This is the top cover of a toy quadcopter with four diagonal arms; it also holds the drive units down. Datum: centre of the seam, z up, u outward along each arm; millimetres.
- Lower shell's rim at z 0: waist 64, arms 17 wide at u 87, 25 at u 106, ending at u 121.5. Its screws, 1.7 mm, come up at u 45 and 78.
- Bearing tower, 7 across, rises through the cover at u 106 to z 7. Each drive pushes up with 0.43 N beside it, at z 5.15.
- Motor, 7 across, at u 96.2, top at z 10.4; it must not creep upward.
- Guard: a band 4.6 wide, radius 8 about u 110, over ±98°, resting at z 3.6; pegs 1.8 at its ends, a 2 mm screw at u 118. The screw bites in a boss of the lower shell, 3.7 across, on whose top at z 1.6 the cover rests.
- Blades turn above z 16.5, within 68.5 of each tower.
- Electronics and motors shed about 7 W.
- Bright, decorated look; 200,000 a year.

Heat, blades and looks shape this cover. It is moulded in ABS with 1 mm walls and parted at its rim. All slots face the mould's opening, so the core shuts them off and no side core is needed.

Over the board rises a dome, 19.3 mm high with its stripe. It stays within 30 mm of the centre, while the blades come no nearer than 37 mm. Each motor gets a vented cap with its top at 13 mm, 3.5 mm under the lowest blade edge. A pin inside the cap ends 0.3 mm above the motor and stops it creeping up. Forty louvre slots in the arms' flanks, with vents in the deck, let out the heat.

Guards sit in sunk arc-shaped seats, so side knocks go into the seat's walls as well as the screw. Stripes and louvred panels are 0.5 mm reliefs, whose edges guide the spray masks. Behind the sunk ones the inside steps back too, which keeps the wall even. The gate hides in a dimple on the dome's crown.

The part in FreeCAD (millimetres):

```python
"""Upper shell."""

import math
import FreeCAD as App
import Part
from FreeCAD import Vector

ARMS = (135, 45, -45, -135)  # far left, far right, near right, near left
ROTOR_U = 106
WALL = 1.0
DRAFT, FINE_DRAFT = 1.0, 0.6
UPPER_ROWS = [(22.5, 22.5, 16.7, 16.7, 0.42), (26, 19.5, 21, 13, 0.42), (31, 17, 28, 8.8, 0.42), (40, 14.4, 39, 5.2, 0.42),
              (50, 12.8, 50, 3.6, 0.42), (60, 11.4, 60, 2.9, 0.42), (70, 10.1, 70, 2.5, 0.44), (79, 9, 79, 2.4, 0.48),
              (87, 8.5, 87, 2.8, 0.55), (93, 9.5, 94, 3.9, 0.63), (99, 11.5, 100.5, 5.5, 0.72), (106, 12.5, 106.5, 6.4, 0.78),
              (113, 11.2, 111, 5.9, 0.8), (119, 6.7, 114.8, 3.6, 0.8), (121.5, 0, 116.2, 0, 0.8)]
DECK = (11.6, 6.1, 55)  # height at the centre and at the tips, and the radius over which it falls
DOME_X, DOME_Z, DOME_AXES = -2.9, 4.5, (26.9, 19.4, 14.3)
MID_STRIPE = (-28.3, 12.5, 9)  # from x, to x, width
SIDE_STRIPE = [(-9, 7.3), (-15, 8.6), (-21, 11.6), (-8, 12.8), (4, 12.4), (10.5, 7.4)]  # round its tip to its tail
RELIEF = 0.5
GATE_D, DIMPLE_D, DIMPLE_DEPTH = 2, 4, 0.4  # the sprue is cut off in a dimple on the crown
PANEL_LINE = [(19, -2.8), (35.7, -2.8), (38.3, 4), (40.2, 10.5)]  # u, v
PANEL_WAIST, GROOVE_W, GROOVE_DEPTH = 28.2, 0.8, 0.3
VENTS = [((18.3, 22.6), (16.3, 26.6)), ((20.8, 23.4), (18.7, 27.4))]  # x, y
VENT_W, RIVET = 0.9, (24.3, 23.7)
LOUVRE = [(42.4, 4.5), (69.2, 2.7), (73, 6.7), (51.6, 9.1), (47.3, 11.8), (44, 10.7)]
SLOTS, SLOT_U, SLOT_PITCH, SLOT_W, SLOT_LEAN = 5, 48.2, 4.2, 1.1, 2.2
CAP_TOP, CAP_R, CAP_FOOT_R = 13, 4.7, 5.9
RAMP = [(94, 12.5), (88.5, 12.1), (85.5, 10.2), (81.5, 5.4)]
RAMP_W = 5
MODULE, PINION_TEETH, GEAR_TEETH, CENTRE_ALLOWANCE = 0.3, 9, 56, 0.05
CENTRES = MODULE * (PINION_TEETH + GEAR_TEETH) / 2 + CENTRE_ALLOWANCE
MOTOR_U = ROTOR_U - CENTRES
MOTOR_L = 20
MOTOR_Z = -9.6
TOWER_D = 7
BAND_U = 110
BAND_R = 8
BAND_W = 4.6
BAND_ARC = 98
LEDGE_Z = 3.6
GUARD_SCREW_U, TIP_BOSS_Z = BAND_U + BAND_R, 1.6
PEG_D = 1.9
PILOT_D = 1.35
BOSS_D = 3.5
GUARD_SCREW = (2, 10)
ROOT_SCREW_U, NECK_SCREW_U = 45, 78

ORIGIN, X, Y, Z = Vector(0, 0, 0), Vector(1, 0, 0), Vector(0, 1, 0), Vector(0, 0, 1)


def tan(degrees):
    return math.tan(math.radians(degrees))


def polar(r, degrees, u=0):
    return u + r * math.cos(math.radians(degrees)), r * math.sin(math.radians(degrees))


def post(x, y, d, root, tip, draft=DRAFT):
    """A drafted boss or core pin along z, d across at its tip."""
    length, base, way = abs(tip - root), Vector(x, y, root), Vector(0, 0, tip - root)
    if draft:
        return Part.makeCone(d / 2 + length * tan(draft), d / 2, length, base, way)
    return Part.makeCylinder(d / 2, length, base, way)


def block(x0, x1, y0, y1, z0, z1):
    return Part.makeBox(x1 - x0, y1 - y0, z1 - z0, Vector(x0, y0, z0))


def arc(centre, a, b):
    """The shorter arc from a to b."""
    middle = centre + (a + b - centre * 2).normalize() * (a - centre).Length
    return Part.Arc(a, middle, b).toShape()


def spline(points, **given):
    curve = Part.BSplineCurve()
    curve.interpolate(Points=points, **given)
    return curve


def outline(points, r=0):
    """A closed wire through the points, with round corners."""
    if not r:
        return Part.makePolygon(points + points[:1])
    corners = []
    for before, at, after in zip(points[-1:] + points, points, points[1:] + points[:1]):
        back, on = (before - at).normalize(), (after - at).normalize()
        half = back.getAngle(on) / 2
        reach = r / math.tan(half)
        corners.append((at + back * reach, at + on * reach, at + (back + on).normalize() * (r / math.sin(half))))
    edges = []
    for previous, (a, b, centre) in zip(corners[-1:] + corners, corners):
        edges += [Part.LineSegment(previous[1], a).toShape(), arc(centre, a, b)]
    return Part.Wire(edges)


def oblong(x0, x1, y0, y1, z, r=0, grow=0):
    """A level rectangle with round corners."""
    return outline([Vector(x0 - grow, y0 - grow, z), Vector(x1 + grow, y0 - grow, z),
                    Vector(x1 + grow, y1 + grow, z), Vector(x0 - grow, y1 + grow, z)], r + grow if r else 0)


def rib(x0, x1, y0, y1, root, tip, r=0, draft=DRAFT):
    """A drafted rib, pad or pocket along z, of that size at its tip."""
    return Part.makeLoft([oblong(x0, x1, y0, y1, root, r, abs(tip - root) * tan(draft)), oblong(x0, x1, y0, y1, tip, r)], True, True)


def grown(wire, by):
    return wire.makeOffset2D(by).Wires[0] if by else wire


def prism(wire, z0, z1):
    return Part.Face(wire.translated(Vector(0, 0, z0))).extrude(Vector(0, 0, z1 - z0))


def slot(a, b, width):
    a, b = Vector(*a), Vector(*b)
    along = (b - a).normalize() * (width / 2)
    side = Vector(-along.y, along.x, 0)
    return Part.Wire([Part.LineSegment(a - side, b - side).toShape(), Part.Arc(b - side, b + along, b + side).toShape(),
                      Part.LineSegment(b + side, a + side).toShape(), Part.Arc(a + side, a - along, a - side).toShape()])


def both(*solids, about=Y):
    return [s for solid in solids for s in (solid, solid.mirror(ORIGIN, about))]


def on_arms(*solids):
    return [solid.rotated(ORIGIN, Z, angle) for angle in ARMS for solid in solids]


def height(r):
    centre, tip, spread = DECK
    return tip + (centre - tip) * math.exp(-(r / spread) ** 2.3)


def flank(row, t):
    """A point on the flank, which curves from the rim (t = 0) to the crease (t = 1)."""
    u0, v0, u1, v1, full = row
    run, rise = 0.06 * t * (1 - t) + t * t, 2 * full * t * (1 - t) + t * t
    return Vector(u0 + (u1 - u0) * run, v0 + (v1 - v0) * run, height(math.hypot(u1, v1)) * rise)


def contour(t, inset):
    """The flank's points from waist to tip, moved inward square to the skin."""
    line = [flank(row, t) for row in UPPER_ROWS]
    wider = [Vector(line[1].y, line[1].x, line[1].z), *line, Vector(line[-2].x, -line[-2].y, line[-2].z)]
    ups = [flank(row, t + 0.01) - p for row, p in zip(UPPER_ROWS, line)]
    alongs = [(c - b).normalize() + (b - a).normalize() for a, b, c in zip(wider, wider[1:], wider[2:])]
    return [p - up.cross(along).normalize() * inset for p, up, along in zip(line, ups, alongs)]


def half_arm(points):
    """A curve through the points, square to the mirror planes at waist and tip."""
    steps = [0.0]
    for a, b in zip(UPPER_ROWS, UPPER_ROWS[1:]):
        steps.append(steps[-1] + math.hypot(b[0] - a[0] + b[2] - a[2], b[1] - a[1] + b[3] - a[3]) / 2)
    first, last = ((points[i] - points[j]).Length / (steps[i] - steps[j]) for i, j in ((1, 0), (-1, -2)))
    # interpolate() sets the length of the end tangents itself, so three curves are blended to get first and last
    start, end = Vector(1, -1, 0).normalize(), Vector(0, -1, 0)
    curves = [spline(points, Parameters=steps, InitialTangent=start * i, FinalTangent=end * j) for i, j in ((1, 1), (-1, 1), (1, -1))]
    plain = curves[0]
    edge = plain.toShape()
    at_start = (1 - first / edge.derivative1At(edge.FirstParameter).Length) / 2
    at_end = (1 - last / edge.derivative1At(edge.LastParameter).Length) / 2
    poles = [p + (q - p) * at_start + (r - p) * at_end for p, q, r in zip(*(curve.getPoles() for curve in curves))]
    blend = Part.BSplineCurve()
    blend.buildFromPolesMultsKnots(poles, plain.getMultiplicities(), plain.getKnots(), False, plain.Degree)
    return blend.toShape()


def skin(inset=0):
    """The X-shaped body above the seam, inset from its outside. An inset body reaches past the seam."""
    lines = [contour(t, inset) for t in (-0.1 if inset > 0 else 0, 0.3, 0.55, 0.8, 1.08)]
    lines[0] = [Vector(p.x, p.y, -1 if inset > 0 else 0) for p in lines[0]]
    curves = [half_arm(line) for line in lines]
    lid = half_arm([Vector(p.x, p.y, 16) for p in lines[-1]])
    side_faces = [Part.makeLoft([Part.Wire([c]) for c in part], False, False, False, 8).Faces[0] for part in (curves, (curves[-1], lid))]
    level_faces = [Part.Face(Part.Wire(Part.sortEdges(on_arms(*both(curve)))[0])) for curve in (curves[0], lid)]
    shell = Part.Compound([*on_arms(*both(*side_faces)), *level_faces])
    shell.sewShape()
    body = Part.makeSolid(shell.Shells[0])
    if not body.isValid():
        body.fix(1e-7, 1e-7, 1e-4)
    grid, sections = range(-99, 100, 11), []
    for x in grid:
        points = [Vector(x, y, height(math.hypot(x, y)) - inset) for y in grid]
        top = spline(points, Parameters=[float(y) for y in grid]).toShape()
        rest = Part.makePolygon([points[-1], Vector(x, grid[-1], 20), Vector(x, grid[0], 20), points[0]])
        sections.append(Part.Wire([top, *rest.Edges]))
    return body.cut(Part.makeLoft(sections, True, False, False, 8)).Solids[0]


def dome(inset=0):
    a, b, c = (half - inset for half in DOME_AXES)
    sections = []
    for across in range(-78, 79, 12):
        share, y = polar(1, across)
        points = [Vector(DOME_X + a * share * x, b * y, DOME_Z + c * share * z) for x, z in (polar(1, t) for t in range(-15, 196, 14))]
        arch = spline(points, Parameters=[float(k) for k in range(16)]).toShape()
        sections.append(Part.Wire([arch, Part.LineSegment(points[-1], points[0]).toShape()]))
    egg = Part.makeLoft(sections, True, False, False, 8)
    return egg.cut(block(-50, 50, -50, 50, -20, DOME_Z + 0.2)).Solids[0]


def mid_stripe():
    front, rear, width = MID_STRIPE
    return prism(oblong(front, rear, -width / 2, width / 2, 0, width / 2 - 0.6), DOME_Z + 1, 25).common(dome(-RELIEF))


def side_stripe_outline(r=0.4):
    """One short stripe, its tip and tail rounded."""
    points = [Vector(*p) for p in SIDE_STRIPE]
    inner, outer = (Part.Arc(*part).toShape().Curve for part in (points[:3], points[2:5]))
    low, high = inner.Center, outer.Center

    # the tail's arc carries on smoothly from the outer one
    shoulder, tail = points[4], points[5]
    inward, chord = (high - shoulder).normalize(), tail - shoulder
    tail_r = chord.dot(chord) / (2 * chord.dot(inward))
    hub = shoulder + inward * tail_r

    # centre of the tip's rounding, between the inner and outer arcs
    way = high - low
    apart = way.Length
    way.normalize()
    along = ((inner.Radius - r) ** 2 - (outer.Radius - r) ** 2 + apart ** 2) / (2 * apart)
    tip_c = low + way * along + Vector(way.y, -way.x, 0) * math.sqrt((inner.Radius - r) ** 2 - along ** 2)
    tip_a = low + (tip_c - low).normalize() * inner.Radius
    tip_b = high + (tip_c - high).normalize() * outer.Radius

    # centre of the tail's rounding, between its arc and the straight side
    side = (points[0] - tail).normalize()
    up = Vector(side.y, -side.x, 0)
    rise = (hub - tail).dot(up) - r
    tail_c = hub - up * rise - side * math.sqrt((tail_r - r) ** 2 - rise ** 2)
    tail_a = hub + (tail_c - hub).normalize() * tail_r
    tail_b = tail_c - up * r

    return Part.Wire([arc(low, points[0], tip_a), arc(tip_c, tip_a, tip_b), arc(high, tip_b, shoulder), arc(hub, shoulder, tail_a),
                      arc(tail_c, tail_a, tail_b), Part.LineSegment(tail_b, points[0]).toShape()])


def side_stripes(depth, grow=0):
    """What lies outside the dome, and down to that depth in it, within the two short stripes."""
    stripe = prism(grown(side_stripe_outline(), grow), DOME_Z + 1, 25)
    return both(stripe.cut(dome(depth)).cut(skin(depth)).Solids[0])


def louvre_panels(depth, grow=0):
    """The same within the eight louvred panels."""
    panel = prism(grown(outline([Vector(*p) for p in LOUVRE], 0.6), grow), 0.5, 14)
    return on_arms(*both(panel.cut(skin(depth).rotated(ORIGIN, Z, -ARMS[1])).Solids[0]))


def louvre_slots():
    inner = lambda u: LOUVRE[0][1] + (LOUVRE[1][1] - LOUVRE[0][1]) * (u - LOUVRE[0][0]) / (LOUVRE[1][0] - LOUVRE[0][0])
    starts = [SLOT_U + k * SLOT_PITCH for k in range(SLOTS)]
    return [prism(slot((u, inner(u) + 1.4), (u + SLOT_LEAN, inner(u) + 3.6 - k * 0.15), SLOT_W), 0.5, 14) for k, u in enumerate(starts)]


CROWN_Z = DOME_Z + DOME_AXES[2] + RELIEF


def gate_dimple():
    """The hollow round the sprue's stump."""
    floor, stump = CROWN_Z - DIMPLE_DEPTH, GATE_D / 2
    corners = [(stump, floor), (stump + 0.3, floor), (DIMPLE_D / 2, CROWN_Z), (DIMPLE_D / 2, CROWN_Z + 1), (stump, CROWN_Z + 1)]
    profile = Part.Face(outline([Vector(r, 0, z) for r, z in corners]))
    return profile.revolve(ORIGIN, Z, 360).translated(Vector(DOME_X, 0, 0))


def motor_cap(inset=0):
    """The vented cap over a motor, and the ramp that takes its leads down into the arm."""
    top, foot = CAP_TOP - inset, 2
    cap = Part.makeCone(CAP_FOOT_R - inset, CAP_R - inset, top - foot, Vector(MOTOR_U, 0, foot))
    cap = cap.makeFillet(0.8 - inset / 2, [e for e in cap.Edges if e.CenterOfMass.z > top - 0.01])
    back = [Vector(u + inset * k / 3, -4, z - inset * (1 - k / 9)) for k, (u, z) in enumerate(RAMP)]
    rest = Part.makePolygon([back[-1], Vector(back[-1].x - 0.3, -4, foot), Vector(back[0].x, -4, foot), back[0]])
    side = Part.Face(Part.Wire([spline(back).toShape(), *rest.Edges]))
    half = RAMP_W / 2 - inset
    ramp = side.extrude(Vector(0, 8, 0)).common(rib(70, 100, -half, half, 0, CAP_TOP, draft=2))
    return [cap, ramp.Solids[0]]


def band(grow=0):
    """The arc by which a guard sits on its pod."""
    half = BAND_W / 2 + grow
    outer, inner = ([Vector(*polar(r, a, BAND_U)) for a in (-BAND_ARC, 0, BAND_ARC)] for r in (BAND_R + half, BAND_R - half))
    near, far = (Vector(*polar(BAND_R, way * BAND_ARC, BAND_U)) + Vector(*polar(half, way * (BAND_ARC + 90))) for way in (-1, 1))
    return Part.Wire([Part.Arc(*outer).toShape(), Part.Arc(outer[2], far, inner[2]).toShape(),
                      Part.Arc(*inner[::-1]).toShape(), Part.Arc(inner[0], near, outer[0]).toShape()])


PEGS = [polar(BAND_R, way * BAND_ARC, BAND_U) for way in (1, -1)]


def upper_outside(inset=0):
    """Upper shell as one full body; inset by the wall it is the room within."""
    body = skin(inset).fuse([dome(inset), *on_arms(*motor_cap(inset))]).removeSplitter()
    ledge = prism(band(0.15 + inset), LEDGE_Z - inset, 10)
    apron = block(BAND_U + 1, 130, -15, 15, LEDGE_Z - inset, 10).cut(post(BAND_U, 0, 2 * BAND_R, 0, 12, 0))
    return body.cut(on_arms(ledge.fuse(apron).removeSplitter()))


def upper_grooves():
    """The two panels' outlines, sunk into deck and flank."""
    turn = App.Rotation(Z, ARMS[1])
    corners = [turn.multVec(Vector(*p)) for p in PANEL_LINE]
    left = [Vector(-p.x, p.y, 0) for p in corners]
    waist = Part.Arc(corners[-1], Vector(0, PANEL_WAIST, 0), left[-1]).toShape()
    line = Part.Wire([*Part.makePolygon(corners).Edges, waist, *Part.makePolygon(left[::-1]).Edges])
    groove = prism(grown(line, GROOVE_W / 2), 2, 14).cut([skin(GROOVE_DEPTH), dome(-0.1)])
    return both(groove.Solids[0])


def upper_openings():
    """Slots, vents and holes that go right through the upper shell."""
    cap_vents = [prism(slot(polar(2.2, a, MOTOR_U), polar(3.1, a, MOTOR_U), VENT_W), 8, 15) for a in (0, 90, 180, 270)]
    side_vent = prism(slot(polar(4.5, 135, MOTOR_U), polar(5.6, 135, MOTOR_U), VENT_W), 2.5, 15)
    ramp_vents = [prism(slot((u, -0.7), (u, 0.7), VENT_W), 4, 15) for u in (84, 86.4, 89.5)]
    holes = [post(ROTOR_U, 0, TOWER_D + 0.5, 3, 9, 0), post(GUARD_SCREW_U, 0, GUARD_SCREW[0] + 0.25, 0.5, 9, 0),
             *(post(u, v, PEG_D + 0.2, 0.5, 9, 0) for u, v in PEGS)]
    vents = both(*both(*(prism(slot(a, b, VENT_W), 5, 14) for a, b in VENTS)), about=X)
    return [*vents, *on_arms(*both(*louvre_slots(), side_vent), *cap_vents, *ramp_vents, *holes)]


def upper_room():
    """The inside, less the screw bosses with their pilot holes, and a pin in each cap that keeps the motor in mesh"""
    bosses = [post(u, 0, BOSS_D, 12, 0, FINE_DRAFT).cut(post(u, 0, PILOT_D - 0.1, -1, height(u) - 1.2, FINE_DRAFT)) for u in (ROOT_SCREW_U, NECK_SCREW_U)]
    tip_pad = rib(GUARD_SCREW_U - 1.9, 124, -1.9, 1.9, 5, TIP_BOSS_Z, 1.5)
    motor_stop = post(MOTOR_U, 0, 1.2, CAP_TOP, MOTOR_Z + MOTOR_L + 0.3, 3)
    backing = [*side_stripes(WALL + RELIEF, 0.9), *louvre_panels(WALL + RELIEF, 0.5)]  # the wall stays even behind the sunk reliefs
    return upper_outside(WALL).cut(on_arms(*bosses, tip_pad, motor_stop)).cut(backing)


def make_upper_shell():
    rivet_top = height(math.hypot(*RIVET)) + 0.3
    rivets = [Part.makeCylinder(0.5, 3, Vector(x, y, rivet_top - 3)) for x in (-RIVET[0], RIVET[0]) for y in (-RIVET[1], RIVET[1])]
    shell = upper_outside().fuse(rivets).fuse(mid_stripe()).removeSplitter()
    shell = shell.cut([*upper_grooves(), *side_stripes(RELIEF), *louvre_panels(RELIEF), gate_dimple()])
    shell = shell.cut(upper_room())
    return shell.cut(upper_openings())


result = make_upper_shell()
Part.show(result)
```
